- This is the outside face of a plug-in fan tray: it lets the air out, keeps fingers and radio noise in check and clamps the tray to the switch.
- Datum: x from the centreline, y rearward from the front face, z up from the underside (mm)
- Tray body 101 x 41.4 in a bay 101.5 wide; bare panel metal round it
- Captive screws, 4.8 holes: x -57.2, z 31.2; x 57.2, z 10.2
- Handle posts, 8 studs, 10 heads: x ±20.75, z 23.9. Each pulls 75 N, spread by a strip to z 2.1 and 39.3.
- Chassis: floor top z 1, starting at y 5.6; M2.5 screws at x ±25, y 12, and through the walls at y 19, z 34
- Cover: underside z 40.4, flanges inside to x ±48.35
- Five contact springs, 9.2 wide, pitch 20.5, clip on a 1 thick edge at y 21; leaves move forward of y 15
- No opening passes a 5 ball; open area 1,700 mm² or more
- Label low on the left of the face, within x -49 to -27, z 3 to 8; no vents under it
- 20,000 a year

Air and shielding pull against each other, so the vents are hexagons: 4.5 mm across flats at 5.5 pitch, with webs as wide as the 1 mm sheet. The 111 vents open about 1,930 mm². Cells under the posts stay solid.

Galvanised steel from a progressive die makes plate, ears and decks in one piece. Only the face and lips are powder coated; the bare back of the 104 mm wide rim touches the panel.

Both long edges fold back and step inward. The lower deck laps the floor and takes two screws. The upper deck lies at z 40.2, just under the cover, and ends in a tab at each wall. Four fingers join it to the lip, leaving the spaces between them free for the spring leaves. Notches 9.6 wide locate the springs' clips.

The screw threads are drawn collars, giving 1.9 mm of thread in 1 mm sheet. The ears sit diagonally, one high and one low, where the screws are.

The part in CadQuery (millimetres):

```python
"""Faceplate."""

import math
import cadquery as cq

WIDTH = 101
HEIGHT = 41.4
T = 1
BEND_R = 1
INNER = WIDTH / 2 - T  # inside face of a wall
FIT = 0.15  # play a side between pieces that nest
NEST = INNER - FIT  # outside face of a flange that is screwed to a wall
RELIEF, SEAM, CORNER_R = 1, 0.2, 0.8
FLANGE_END = 4  # from a screw's centre to the edge of its flange
FLUSH_D = 2.5
COLLAR_D, COLLAR_H = FLUSH_D + T, 0.9  # their collars, drawn and tapped in the die
FACE_WIDTH, LIP = 104, 3
EAR_SPAN, EAR_HEIGHT, EAR_R = 125, 20.4, 1.2
HEX_FLATS, HEX_PITCH, HEX_R, HEX_TOP, HEX_COLUMNS, HEX_ROWS = 4.5, 5.5, 0.5, 35.7, 21, 6
POST_CELLS = {(3, 2), (4, 2), (4, 3), (5, 1), (5, 2)}  # column from the middle and row, left solid under each post
SILL_CELL, SILL = (4, 1), 1.1  # the vent over each post is shorter where the post hides it
LABEL_COLUMNS = 5  # lowest row left solid for the label
JOGGLE_Y = 3.65
JOGGLE_ANGLE = 32
RAMP = 1.65
FINGER_W = 9.5
DECK, LOW_DECK = 23, 16  # depth of the decks under the cover and on the floor
TAB_Y, TAB_Z, DECK_SCREW_X = DECK - FLANGE_END, 34, 25  # their screws
MARK_L, MARK_W, MARK_DEPTH = 5, 0.4, 0.2  # upright stroke at the label's left end
FACE_MARK = (-49.3, 5.5)
SPRINGS, SPRING_PITCH = 5, 20.5
LEAVES = 3
LEAF_W = 2.9
LEAF_GAP = 0.25
SPRING_W = LEAVES * (LEAF_W + LEAF_GAP) - LEAF_GAP
LEAF_ROOT = TAB_Y - FLANGE_END
CLIP_Y = 21
DECK_TOP = HEIGHT - T - SEAM  # the springs' spines lie between deck and cover
HANDLE_SPAN = 41.5
POST_Z = 23.9
STUD_CLEAR = 8.2
THUMB_X = 57.2
THUMB_RISE = 21
FERRULE_HOLE = 4.8
SIDES = (-1, 1)
THUMBS = [(s * THUMB_X, HEIGHT / 2 - s * THUMB_RISE / 2) for s in SIDES]
POSTS = [(s * HANDLE_SPAN / 2, POST_Z) for s in SIDES]


def across(y):
    """The workplane at depth y, with x to the right and z up; it faces the front."""
    return cq.Workplane("XZ", origin=(0, y, 0))


def folded(workplane, *corners, r=BEND_R, t=T):
    """Section of a sheet that lies to the left of a line through these corners; r is the inside radius of its bends."""
    points = [cq.Vector(*c) for c in corners]
    ways = [(b - a).normalized() for a, b in zip(points, points[1:])]
    lefts = [cq.Vector(-way.y, way.x) * t for way in ways]
    bends = []
    for corner, before, after in zip(points[1:], ways, ways[1:]):
        setback = (r + t * (before.cross(after).z > 0)) * math.tan(before.getAngle(after) / 2)
        bends.append((corner - before * setback, corner + after * setback))

    section = workplane.moveTo(points[0].x, points[0].y)
    for a, b in bends:
        section = section.lineTo(a.x, a.y).tangentArcPoint((b.x, b.y), relative=False)
    end = points[-1] + lefts[-1]
    section = section.lineTo(points[-1].x, points[-1].y).lineTo(end.x, end.y)
    for (a, b), before, after in reversed(list(zip(bends, lefts, lefts[1:]))):
        a, b = a + before, b + after
        section = section.lineTo(b.x, b.y).tangentArcPoint((a.x, a.y), relative=False)
    start = points[0] + lefts[0]
    return section.lineTo(start.x, start.y).close()


def patch(x0, x1, z0, z1):
    """A rectangle of sheet between these edges, in the front's plane."""
    return across(0).moveTo(x0, z0).rect(x1 - x0, z1 - z0, centered=False).extrude(-T)


def honeycomb():
    """Column, row and place of each vent in the faceplate."""
    half = HEX_COLUMNS // 2
    return [(c, r, (c * HEX_PITCH * math.cos(math.pi / 6), HEX_TOP - (r + c % 2 / 2) * HEX_PITCH))
            for c in range(-half, half + 1) for r in range(HEX_ROWS)
            if (abs(c), r) not in POST_CELLS and not (r == HEX_ROWS - 1 and c + half < LABEL_COLUMNS)]


def vent_cell(sill=0):
    """A hexagon with rounded corners, its lowest part left solid up to the sill."""
    corner = HEX_FLATS / math.sqrt(3)
    top, low = HEX_FLATS / 2, sill - HEX_FLATS / 2
    low_x = corner + low / math.sqrt(3)
    points = [(corner, 0), (corner / 2, top), (-corner / 2, top), (-corner, 0), (-low_x, low), (low_x, low)]
    return cq.Sketch().polygon([*points, points[0]]).vertices().fillet(HEX_R)


def near(a, b):
    return math.isclose(a, b, abs_tol=1e-5)


half, edge, tab_x, run = WIDTH / 2, BEND_R + 1.5 * T, NEST - T - FIT, 1 / math.tan(math.radians(JOGGLE_ANGLE))
ramp = (JOGGLE_Y + RAMP * math.cos(math.radians(JOGGLE_ANGLE)), HEIGHT - RAMP * math.sin(math.radians(JOGGLE_ANGLE)))

plate = folded(
    cq.Workplane("YZ"), ramp, (JOGGLE_Y, HEIGHT), (0, HEIGHT), (0, 0), (LIP, 0)
).extrude(half, both=True)

# rim and ears, which seat on the switch's panel
rim = (
    patch(-FACE_WIDTH / 2, FACE_WIDTH / 2, edge, HEIGHT - edge)
    .union(patch(-EAR_SPAN / 2, -half - RELIEF, HEIGHT - EAR_HEIGHT, HEIGHT))
    .union(patch(half + RELIEF, EAR_SPAN / 2, 0, EAR_HEIGHT))
)
rim = rim.edges("|Y").filter(lambda e: abs(e.Center().x) > FACE_WIDTH / 2 + T).fillet(EAR_R)
rim = rim.edges("|Y").filter(lambda e: near(abs(e.Center().x), FACE_WIDTH / 2)).fillet(CORNER_R)
plate = plate.union(rim)

# the lower deck laps the floor
plate = plate.union(
    folded(
        cq.Workplane("YZ"), (LIP, 0), (JOGGLE_Y, 0), (JOGGLE_Y + T * run, T), (LOW_DECK, T)
    ).extrude(tab_x, both=True)
)

# The upper deck: four fingers between the springs, and a bar with a tab for each wall
finger = folded(
    cq.Workplane("YZ"), (LEAF_ROOT, DECK_TOP), (JOGGLE_Y + (HEIGHT - DECK_TOP) * run, DECK_TOP), ramp
).extrude(FINGER_W / 2, both=True)
for i in range(SPRINGS - 1):
    plate = plate.union(finger.translate(((i - (SPRINGS - 2) / 2) * SPRING_PITCH, 0, 0)))
plate = plate.union(
    folded(
        across(DECK),
        (tab_x, TAB_Z - FLANGE_END), (tab_x, DECK_TOP), (-tab_x, DECK_TOP), (-tab_x, TAB_Z - FLANGE_END),
    ).extrude(DECK - LEAF_ROOT)
)
notch = cq.Sketch().rect(SPRING_W + 2 * SEAM, 2 * (DECK - CLIP_Y)).vertices().fillet(T / 2)
plate = plate.cut(
    cq.Workplane("XY", origin=(0, DECK, DECK_TOP))
    .rarray(SPRING_PITCH, 1, SPRINGS, 1)
    .placeSketch(notch)
    .extrude(-T)
)
plate = (
    plate.edges()
    .filter(lambda e: near(e.Length(), T)
            and (near(e.Center().y, LOW_DECK) or near(e.Center().z, TAB_Z - FLANGE_END)))
    .fillet(CORNER_R)
)

# collars for the flush screws
seats = [
    *[cq.Plane(origin=(s * (tab_x - T), TAB_Y, TAB_Z), xDir=(0, 1, 0), normal=(-s, 0, 0)) for s in SIDES],
    *[cq.Plane(origin=(s * DECK_SCREW_X, LOW_DECK - FLANGE_END, 2 * T)) for s in SIDES],
]
for seat in seats:
    plate = plate.union(cq.Workplane(seat).circle(COLLAR_D / 2).extrude(COLLAR_H))
    plate = plate.cut(cq.Workplane(seat).circle(FLUSH_D / 2).extrude(T, both=True))

plate = plate.cut(across(0).pushPoints(POSTS).circle(STUD_CLEAR / 2).extrude(-T))
plate = plate.cut(across(0).pushPoints(THUMBS).circle(FERRULE_HOLE / 2).extrude(-T))

vents = [at for c, r, at in honeycomb() if (abs(c), r) != SILL_CELL]
short_vents = [at for c, r, at in honeycomb() if (abs(c), r) == SILL_CELL]
plate = plate.cut(across(0).pushPoints(vents).placeSketch(vent_cell()).extrude(-T))
plate = plate.cut(across(0).pushPoints(short_vents).placeSketch(vent_cell(SILL)).extrude(-T))

plate = plate.cut(across(0).pushPoints([FACE_MARK]).rect(MARK_W, MARK_L).extrude(-MARK_DEPTH))

result = plate
```
